A cam lever clamps a drone's folding arm shut by pulling on this tension link.

Requirements:
- It joins two parallel cross barrels, 12 mm in diameter, whose axes stand 47.5 mm apart when the latch is shut. One turns in the fixed hinge half, the other in the cam lever. Their cross holes will be tapped to suit this part, M6 at most.
- Tension: 1.9 kN shut, 2.1 kN as the cam passes its crown.
- The distance between barrels must be adjustable on the assembled machine, by no more than 0.3 mm a turn, with an ordinary spanner.
- It swings 30° through slots 12 mm wide.
- Outdoor use with farm chemicals.
- Quantity: 160,000 a year.

Fine adjustment is the difficult demand: a plain M6 thread moves 1 mm a turn. Both ends are therefore right-handed but differ in pitch, M6 × 1 and M6 × 0.75. As one barrel runs on, the other runs off, and a turn changes the distance by 0.25 mm.

The middle stays an 8 mm hexagon, 29.5 mm long, for the spanner. At 9.2 mm across its corners it passes the 12 mm slots. It ends 3 mm short of each barrel, which leaves room to adjust.

The rod is 53.5 mm long, so each barrel holds about 9 mm of thread. At 2.1 kN the M6 × 1 end, with 20 mm², sees 105 MPa, which 303 stainless carries. That grade also cuts cleanly: hexagon bar is sawn to length and only the ends are turned and threaded.

CAD program (CadQuery, mm):

```python
"""Latch rod. M6 x 1 in the base and M6 x 0.75 in the cam: a turn of the hexagon sets the latch's reach by 0.25."""

import math
import cadquery as cq

ROOT_T = 13
LATCH_X = -14
ROD_AF = 8
CAM_R = 10
CAM_THROW = 4
SEAT_T = 2.5
STACK_H = 4  # four disc springs a seat, 5 high when free: the shut latch pulls with 1.9 kN
SEAT_X = ROOT_T + STACK_H
CAM_X = SEAT_X + SEAT_T + CAM_R + CAM_THROW

ROD_HALF, ROD_HEX = (CAM_X - LATCH_X) / 2 + 3, (CAM_X - LATCH_X) / 2 - 9

shank = cq.Workplane("XY").cylinder(2 * ROD_HALF, 3).faces("|Z").edges().chamfer(0.7)

rod = (
    cq.Workplane("XY")
    .workplane(offset=-ROD_HEX)
    .polygon(6, 2 * ROD_AF / math.sqrt(3))
    .extrude(2 * ROD_HEX)
    .union(shank)
)

result = rod
```
